Where a live copper bar leaves the cell room of a fuel cell stack for the terminal box, it has to be insulated from the aluminium wall at up to 300 V, and the gap sealed against damp air and hydrogen at up to 0.2 bar. The wall is 11 mm thick, with a milled window of 40 x 12.76 mm and 4 mm corner radii; the bar, 32 x 4.76 mm, passes through its centre and starts to bend down 2 mm outside the wall's outer face. Bar and part go in together from outside, the bar is warm from 380 A, the surface path from copper to wall should be longer than the 4 mm gap, and two in each of 1,000 stacks make 2,000 a year.

A soft plug can insulate and seal at once. Silicone does both on a warm bar, and is compression moulded.

The slot is the bar's own size, 32 x 4.76 mm. The body outside it is 41.4 x 14.16, so a wall of 4.7 mm is squeezed into the 4 mm gap. That is 15%, and it presses the rubber on both copper and aluminium. A 1.5 mm chamfer at the inner end leads the oversize body into the window.

The body is 13 mm long and stands 2 mm proud of the wall inside, so the path over its surface is longer than the straight gap. Outside, a lip of 44 x 16.76 mm laps 2 mm over the wall all round and does the same there.

The lip also stops the part from going through. It is 2 mm thick, which just fills the space before the bar's bend, and the bend then keeps it from backing out. The mould parts at the lip, so no flash lies on the sealing faces.

The part in OpenSCAD (millimetres):

```openscad
// Terminal bushing. It insulates a terminal bar in the wall, and seals the terminal box from the room round the cells. It goes in on its bar, whose bend then holds its lip against the wall.

$fn = 96;
eps = 0.01;

RIM_Y = 233;
HATCH_W = 444;
BAR_W = 32;
BAR_T = 4.76;
BUSHING_WALL = 4;
BUSHING_SQUEEZE = 0.7;  // 15%, in a milled window
BUSHING_LIP = 2;
BUSHING_LEAD = 1.5;
BUSHING_L = RIM_Y - HATCH_W / 2 + BUSHING_LIP;  // it stands proud of the wall, for creepage

// Hull of the children, set on the four corners of the bar
module round_bar() {
    hull()
        for (x = [-1, 1], y = [-1, 1])
            translate([x * BAR_W / 2, y * BAR_T / 2, 0])
                children();
}

module bushing() {
    r = BUSHING_WALL + BUSHING_SQUEEZE;

    difference() {
        union() {
            // Body, with a lead-in at its inner end
            translate([0, 0, -BUSHING_L])
                round_bar() {
                    cylinder(h = BUSHING_LEAD, r1 = r - BUSHING_LEAD, r2 = r);
                    translate([0, 0, BUSHING_LEAD])
                        cylinder(h = BUSHING_L - BUSHING_LEAD + eps, r = r);
                }

            // Lip
            round_bar()
                cylinder(h = BUSHING_LIP, r = BUSHING_WALL + BUSHING_LIP);
        }

        // Slot for the bar
        cube([BAR_W, BAR_T, BAR_W], center = true);
    }
}

bushing();
```
